- Job: supports the thin skins of a drone's starboard wing between two ribs and backs the seam between them.
- Datum: x outboard from the aircraft's centre line, y aft from its nose, z up from the wing's chord plane; mm.
- Ribs: the inner one, with its latch bosses, ends at x = 396. The outer one begins at x = 536.
- Skins: 0.8 mm ASA, bonded on. Outside section at x = 370: y 713 to 1,064, 30 above and 12 below the plane. At x = 1,600: y 883 to 1,109, 18 above and 8 below. Straight between. Each skin stands a further 0.09 off the plane, for the glue in their seam.
- Tubes along x, already in place: 27.5 diameter at y 850, z 8; 16 diameter at y 955, z 5.
- Leads: between y 878 and 909, up to z 18.7.
- Fitting: lowered from above, before the upper skin.
- Load: up to 12 MPa compression in the upper skin.
- Make 120 a year, as light as possible.

A flat 0.8 mm ASA sheet spanning 140 mm buckles at roughly 3.6 × 2,000 × (0.8/140)² = 0.2 MPa, far below 12. It needs support over its whole area, so the part is a block of moulded rigid foam that follows both skins, with 0.08 + 0.09 = 0.17 mm left for glue.

Because the core comes down over tubes and leads, its channels open downward. They are 27.7 and 16.2 mm wide for the tubes, and 40 mm wide for the leads.

Solid foam would be needlessly heavy. Pockets from below lighten it ahead of the large tube and behind the small one. They leave a roof of about 4 mm under the upper skin, which takes the compression, and 4 mm webs down to the lower skin.

The pockets and end faces have 1.5° of draft, so the core leaves a simple two-part mould.

The part in CadQuery (millimetres):

```python
"""Starboard inner core. Here x runs to port, so the core lies at negative x."""

import math
import cadquery as cq

BOOM_X = 550
BOND = 0.08
SLIP = 0.1
WING_SKIN = 0.8
LATCH_PITCH = 42
PANEL = [(370, 713, 1064, 30, 12), (1600, 883, 1109, 18, 8)]
JOINT_X = PANEL[0][0]
TIP_X = PANEL[1][0]
SWEEP = math.degrees(math.atan((PANEL[1][2] - PANEL[0][2]) / (TIP_X - JOINT_X)))   # of trailing edge, hinge and spar
SLEEVE = (27.5, 25.1)
JOINER_AT = (850, 8)
DOWEL_SLEEVE = (16, 14.1)
DOWEL_AT = (955, 5)
SPAR_AT = (540, 926, 5)
WAY_AHEAD = 33
RIB_W = 14
CORE_GAP, CORE_TAIL, CORE_DRAFT = 0.3, 26, 1.5
CORE_ROOF, CORE_WEB, CORE_PITCH = 4, 4, 31                # lanes lighten the foam cores from below; their pitch is this at most
PLUG = (12, 38, 12)


def row_at(x):
    """The row of the outer wing at any station."""
    t = (x - JOINT_X) / (TIP_X - JOINT_X)
    return [a + (b - a) * t for a, b in zip(*PANEL)]


EDGE = 0.7                        # half the thickness of a trailing edge
FOIL_STATIONS = [(k / 14) ** 2 for k in range(15)]


def foil_height(u, high):
    """NACA four-digit thickness form at the chord fraction u."""
    return high * 10 * (0.2969 * math.sqrt(u) - 0.126 * u - 0.3516 * u ** 2 + 0.2843 * u ** 3 - 0.1036 * u ** 4) + EDGE * u


def foil_edge(x, lead, trail, high, side, inset, sweep):
    """The upper (1) or lower (-1) side of a section at x, from its leading edge aft, inset under the skin."""
    chord, nose, end = trail - lead, inset * math.hypot(1, sweep), 1
    for k in range(2, 20):
        end = min(end + math.copysign(0.5 ** k, foil_height(end, high) - inset - EDGE / 2), 1)
    points = [cq.Vector(x, lead + nose, 0)]
    for u in FOIL_STATIONS[1:]:
        y = lead + nose + (chord * end - nose) * u
        v = (y - lead) / chord
        slope = (foil_height(v + 1e-4, high) - foil_height(v - 1e-4, high)) / (2e-4 * chord)
        points.append(cq.Vector(x, y, side * (foil_height(v, high) - inset * math.hypot(1, slope * math.hypot(1, sweep)))))
    points[1] = cq.Vector(x, points[1].y, side * max(side * points[1].z, 0.4 * side * points[2].z))
    return cq.Edge.makeSpline(points, parameters=list(range(len(points))))


def wing_section(x, inset=0, past=0):
    """A whole section, or its upper half closed past the chord plane."""
    _, lead, trail, up, down = row_at(x)
    sweep = row_at(x + 1)[1] - lead
    upper = foil_edge(x, lead, trail, up, 1, inset, sweep)
    a, b = upper.startPoint(), upper.endPoint()
    if not past:
        lower = foil_edge(x, lead, trail, down, -1, inset, sweep)
        return cq.Wire.assembleEdges([upper, cq.Edge.makeLine(b, lower.endPoint()), lower])
    corners = [b, cq.Vector(x, b.y + past / 10, -past), cq.Vector(x, a.y - past / 10, -past), a]
    return cq.Wire.assembleEdges([upper, *(cq.Edge.makeLine(p, q) for p, q in zip(corners, corners[1:]))])


def panel(start, end, inset=0, past=0):
    """The port outer wing between two stations."""
    return cq.Workplane(obj=cq.Solid.makeLoft([wing_section(x, inset, past) for x in (start, end)], True))


def spar_y(x):
    return SPAR_AT[1] + (x - SPAR_AT[0]) * math.tan(math.radians(SWEEP))


def channel(a, b, width, top, crown):
    """A drafted groove in a core's underside from a to b; crown is the radius of its upper corners."""
    run, r, flare = cq.Vector(*b) - cq.Vector(*a), width / 2, 40 * math.tan(math.radians(CORE_DRAFT))
    plane = cq.Plane(origin=(a[0], a[1], top - crown), xDir=(-run.y, run.x, 0), normal=(run.x, run.y, 0))
    groove = cq.Workplane(plane).moveTo(r + flare, -40).lineTo(r, 0)
    if crown < r:
        flat, c = r - crown, crown * math.sqrt(0.5)
        groove = (
            groove.threePointArc((flat + c, c), (flat, crown))
            .lineTo(-flat, crown)
            .threePointArc((-flat - c, c), (-r, 0))
        )
    else:
        groove = groove.threePointArc((0, r), (-r, 0))
    return groove.lineTo(-r - flare, -40).close().extrude(run.Length)


CORE_SPAN = (JOINT_X + LATCH_PITCH / 2 + 6, BOOM_X - RIB_W - CORE_GAP)


def core_tail(x):
    return row_at(x)[2] - CORE_TAIL


def core_lanes():
    """Pockets ahead of the tubes and behind them; they leave a roof under the upper skin and webs down to the lower one."""
    def fields(x):
        ahead = JOINER_AT[0] - SLEEVE[0] / 2
        behind = DOWEL_AT[0] + DOWEL_SLEEVE[0] / 2
        return (row_at(x)[1] + 10, ahead - CORE_WEB), (behind + CORE_WEB, core_tail(x) - CORE_WEB)

    start, end = CORE_SPAN
    x0, x1 = start + CORE_WEB + 1, end - CORE_WEB - 1
    lanes = cq.Workplane("XY", origin=(0, 0, -15))
    for inner, outer in zip(fields(x0), fields(x1)):
        count = math.ceil((inner[1] - inner[0]) / CORE_PITCH)
        for k in range(count):
            (a0, b0), (a1, b1) = ([y0 + (y1 - y0) * (k + side) / count + (0.5 - side) * CORE_WEB for side in (0, 1)] for y0, y1 in (inner, outer))
            lanes = lanes.polyline([(x0, a0), (x1, a1), (x1, b1), (x0, b0)]).close()
    return lanes.extrude(45, taper=CORE_DRAFT).intersect(panel(start, end, WING_SKIN + CORE_ROOF, 20))


def core_channels():
    """The room that a core leaves for tubes and leads."""
    ends = (CORE_SPAN[0] - 5, CORE_SPAN[1] + 5)

    def for_tube(size, y, z):
        r = size[0] / 2 + SLIP
        return channel(*((x, y) for x in ends), 2 * r, z + r, r)

    def for_leads(width, top):
        return channel(*((x, spar_y(x) - WAY_AHEAD + 2) for x in ends), width, top, 4)

    return [for_tube(SLEEVE, *JOINER_AT), for_tube(DOWEL_SLEEVE, *DOWEL_AT), for_leads(PLUG[1] + 2, 19.5)]


def make_port_inner_core():
    """Rigid foam between two ribs, bonded to both skins and across their seam: the upper skin then buckles at about 20 MPa, where 3.8 g and 30 K of sun give 12"""
    x0, x1 = CORE_SPAN
    core = (
        cq.Workplane("XY")
        .polyline([(x0, 600), (x1, 600), (x1, core_tail(x1)), (x0, core_tail(x0))])
        .close()
        .extrude(40, taper=CORE_DRAFT)
        .mirror("XY", union=True)
        .intersect(panel(x0 - 2, x1 + 2, WING_SKIN + BOND))
    )
    for room in (*core_channels(), core_lanes()):
        core = core.cut(room)
    return core


result = make_port_inner_core().mirror("YZ")
```
